Between an incubator's stainless chamber and its painted steel housing, something must close the front, surround the door opening and carry the hinges. Design that part.

Datum: x from the middle, z up from the cabinet's underside.

- Housing inside: 1,065 mm wide, top at z 528.5. Its floor sheet ends at the part's back, so the part can reach down to z 0.
- Chamber walls meet the part's back at x ±492, z 32 and z 503. These joints are permanent.
- Through the opening pass door arms reaching x ±475, and a tray whose underside is at z 114.5, with flasks up to z 445.
- A 10 mm wide seal runs round the opening. The door's flat back covers x ±525, z 94 to 522.
- Hinge blocks are welded on at x 476 to 500, z 79 to 91; stiffening bars behind at x 479 to 491, z 60 to 300.
- Each side takes up to 800 N rearward and 350 N downward at z 85, and 590 N forward at z 222.
- A 4 mm door cable in an 8 mm grommet passes at x 416, z 78.
- Condensation is likely. 1,200 a year.

The frame joins a warm or cold chamber to the outside, so it gets wet and conducts heat. Stainless 304 doesn't rust at the welds and conducts less than mild steel. It is a flat 2 mm laser-cut sheet of 1,065 × 528.5 mm. The 590 N, 137 mm above the hinge, makes about 80 Nm a side, too much for a 2 mm sheet alone. The bars behind it take that, and the frame locates them.

The opening is 956 mm wide, which leaves 3 mm beside the door arms. Its sill lies at z 104: the seal needs 10 mm of flat below it, and the door's back begins at 94. The tray still passes 10 mm above. The lintel at z 500 clears the flasks and keeps the seal on the door's back.

An 8 mm hole takes the cable grommet. There are no folds, so the seal has one flat face all round. Outer and inner corners have 2 mm radii.

The model, in CadQuery:

```python
"""Front frame."""

import cadquery as cq

WIDTH = 1070
DECK_H = 530
SKIN, SHEET, FRAME_T = 1, 1.5, 2
HALF = WIDTH / 2
SHELL_X = HALF - SKIN
INNER_X = SHELL_X - SHEET
FRAME_Y = SKIN + FRAME_T
OPEN_X, SILL_Z, LINTEL_Z = 478, 104, 500
DOOR_CABLE = (416, 78)


def upright(y):
    """The plane of (x, z) at y."""
    return cq.Workplane("XZ", origin=(0, y, 0))


frame = (
    upright(FRAME_Y)
    .moveTo(0, (DECK_H - SHEET) / 2)
    .rect(2 * INNER_X, DECK_H - SHEET)
    .moveTo(0, (SILL_Z + LINTEL_Z) / 2)
    .rect(2 * OPEN_X, LINTEL_Z - SILL_Z)
    .extrude(FRAME_T)
    .edges("|Y")
    .fillet(2)
)
frame = frame.cut(upright(FRAME_Y).moveTo(*DOOR_CABLE).circle(4).extrude(FRAME_T))

result = frame
```
